Design the hub of a drive wheel for an indoor transport vehicle. Distances are from the wheel's inboard side.
- The finished wheel is 180 mm in diameter and 50 mm wide, with a polyurethane tyre moulded onto this hub.
- It mounts on a reducer flange of 58 mm diameter, whose face is 13 mm in. The flange has a 24 mm pilot, 4 mm high, and six M8 threads on a 42 mm circle.
- Four M8 screw heads on a 92 mm circle stand still behind the wheel and reach 1.75 mm past its inboard side.
- A 75 mm cap closes the middle, its face 44 mm from the inboard side.
- Load up to about 1.8 kN, torque 87 N m at peak, both ways. The tyre must neither turn nor creep sideways.
- Yearly need: 600.

A round part with a true pilot and seat is lathe work, so I turn it from 6061-T6 bar, with these two cut in one chucking. The 12 mm web carries six screws; at peak torque each sees 87 N m / (6 x 21 mm) = 690 N, which is little for an M8.

The inboard side is dished to 144 mm diameter and 13 mm deep, so the hub turns clear of the fixed screw heads. The outboard side has a 76 mm recess for the screws and the cap.

The rim is 164 mm across, which leaves 8 mm of tyre. Two grooves, 6 mm wide and 2 mm deep, stop the tyre walking sideways. Twelve blind holes of 8 mm, 4 mm deep, stop it turning even if the bond weakens. The rim, the pilot bore, the seat and the recess floor are masked when the hub is coated: paint in the bore would keep it off the flange's pilot, and paint under the seat or the screw heads would creep and let the screws loosen. The rim is then blasted and primed for the tyre. Edges have 0.5 mm chamfers.

CAD program (build123d, mm):

```python
"""Wheel hub. z = 0 is the inboard side."""

import math
from build123d import *

def sin(degrees):
    return math.sin(math.radians(degrees))


def cos(degrees):
    return math.cos(math.radians(degrees))


def polar(radius, degrees):
    return radius * cos(degrees), radius * sin(degrees)


def grid(xs, ys):
    return [(x, y) for x in xs for y in ys]


def pair(half, middle=0):
    return middle + half, middle - half


def bolt_circle(diameter, count, first=0):
    return [polar(diameter / 2, first + 360 * k / count) for k in range(count)]


LEAD_IN = 0.5  # chamfer on the pilot bore, at the seat
EDGE_BREAK = 0.5  # chamfer on the edges of the rim and the recess
CLEAR = {3: 3.4, 4: 4.5, 5: 5.5, 6: 6.6, 8: 9, 10: 11, 12: 13}
WHEEL_W = 50
HUB_R = 82
HUB_SEAT = 13
HUB_WEB = 12
HUB_DISH_R = 72
CAP_D = 76
CAP_SINK = 6
HUB_PILOT, WHEEL_BOLTS = 24, bolt_circle(42, 6, 30)
TYRE_GROOVE, TYRE_GROOVES, TYRE_KEY, TYRE_KEYS = (6, 2), pair(15, WHEEL_W / 2), (8, 4), 12  # in the rim, filled by the tyre
UNDER = (Align.CENTER, Align.CENTER, Align.MAX)


def facing(point, way, x=None):
    """The frame at point whose z runs along way."""
    return Plane(origin=point, x_dir=x, z_dir=way).location


def drill(places, diameter, depth=30):
    """Through holes, depth / 2 to each side of their places."""
    with Locations(*places):
        Cylinder(diameter / 2, depth, mode=Mode.SUBTRACT)


def drill_blind(places, diameter, depth):
    with Locations(*places):
        Cylinder(diameter / 2, depth, align=UNDER, mode=Mode.SUBTRACT)


def at_height(points, z):
    return [Pos(x, y, z) for x, y in points]


def turned(points):
    """Revolves a half section of (radius, z) about z."""
    with BuildSketch(Plane.XZ) as section:
        Polygon(*points, align=None)
    revolve(section.sketch, Axis.Z)


HUB_FACE = HUB_SEAT + HUB_WEB  # under the wheel screws' heads
RIM_HOLES = [facing((x, y, WHEEL_W / 2), (x, y, 0)) for x, y in bolt_circle(2 * HUB_R, TYRE_KEYS)]

pilot, recess, mouth = HUB_PILOT / 2, CAP_D / 2, WHEEL_W - CAP_SINK
with BuildPart() as hub:
    turned([(pilot + LEAD_IN, HUB_SEAT), (HUB_DISH_R, HUB_SEAT), (HUB_DISH_R, EDGE_BREAK), (HUB_DISH_R + EDGE_BREAK, 0),
            (HUB_R - EDGE_BREAK, 0), (HUB_R, EDGE_BREAK), (HUB_R, WHEEL_W - EDGE_BREAK), (HUB_R - EDGE_BREAK, WHEEL_W), (HUB_DISH_R, WHEEL_W),
            (recess + EDGE_BREAK, mouth), (recess, mouth - EDGE_BREAK), (recess, HUB_FACE), (pilot, HUB_FACE), (pilot, HUB_SEAT + LEAD_IN)])
    drill(at_height(WHEEL_BOLTS, HUB_FACE), CLEAR[8])
    with BuildSketch(Plane.XZ):
        with Locations(*grid((HUB_R,), TYRE_GROOVES)):
            Rectangle(2 * TYRE_GROOVE[1], TYRE_GROOVE[0])
    revolve(axis=Axis.Z, mode=Mode.SUBTRACT)
    drill_blind(RIM_HOLES, *TYRE_KEY)

result = hub.part
```
